A 2 mm backplane in a card cage carries two rows of sockets, and this bar holds it at mid height between them. The middle is here the point on the board's front face midway across its width and midway between the rows, 16.5 mm below the board's own mid height. From there, the cage's side plates have their inner faces 100 mm to the left and right. Each side plate has two holes for M4 x 10 screws, 5 mm in front of the board and 5 mm above and below the middle. M3 x 8 screws come through the board from behind, 30.48 and 71.12 mm to either side. The sockets begin 19 mm above and below the middle, and card edges stop 13 mm in front of the board. Seating a card pushes both its sockets back with 60 N each, about 80 N of which reaches this bar. One goes in each of 150 cabinets a year.

Seating a card pushes the board away from the bar, so the bar holds it back through its screws and must resist bending to the rear. Flat aluminium bar, 6063-T6, 10 x 20 mm, needs only sawing, drilling and tapping.

The 10 mm depth leaves 3 mm to the card edges, and the 20 mm height leaves 9 mm to the sockets. With 80 N in the middle of the 200 mm span, it bends 80 x 200³ / (48 x 69,000 x 1,667) = 0.12 mm. Where an M3 hole takes 3 mm of the height, the stress is at most 4,000 / 283 = 14 MPa.

Four M3 threads go right through, so chips fall out and no depth has to be kept. Each end has two M4 threads, 10 mm deep in 13 mm holes; two screws per end also stop the bar from turning. The end holes stop 14 mm short of the nearest M3 hole. It stays uncoated inside the cabinet.

The part in CadQuery (millimetres):

```python
"""Centre rail. It holds the backplane between its two rows of sockets.

The origin is the bar's centre, 5 mm in front of the board's front face, midway across the board and midway between the rows; Y points to the rear, Z up.
"""

import cadquery as cq

BAR_L = 200
PITCH = 20.32
BAR_SCREWS, BAR_TAP, BAR_DRILL = 10, 10, 13
CENTRE_RAIL_D, CENTRE_RAIL_H = 10, 20
BACKPLANE_SCREW_X = [k * PITCH for k in (-3.5, -1.5, 1.5, 3.5)]

part = cq.Workplane("XY").box(BAR_L, CENTRE_RAIL_D, CENTRE_RAIL_H)
for end in ("<X", ">X"):
    part = (
        part.faces(end)
        .workplane(centerOption="CenterOfBoundBox")
        .pushPoints([(0, -BAR_SCREWS / 2), (0, BAR_SCREWS / 2)])
        .cboreHole(3.3, 4, BAR_TAP, BAR_DRILL)
    )
part = (
    part.faces(">Y")
    .workplane(centerOption="CenterOfBoundBox")
    .pushPoints([(x, 0) for x in BACKPLANE_SCREW_X])
    .hole(3)
)

result = part
```
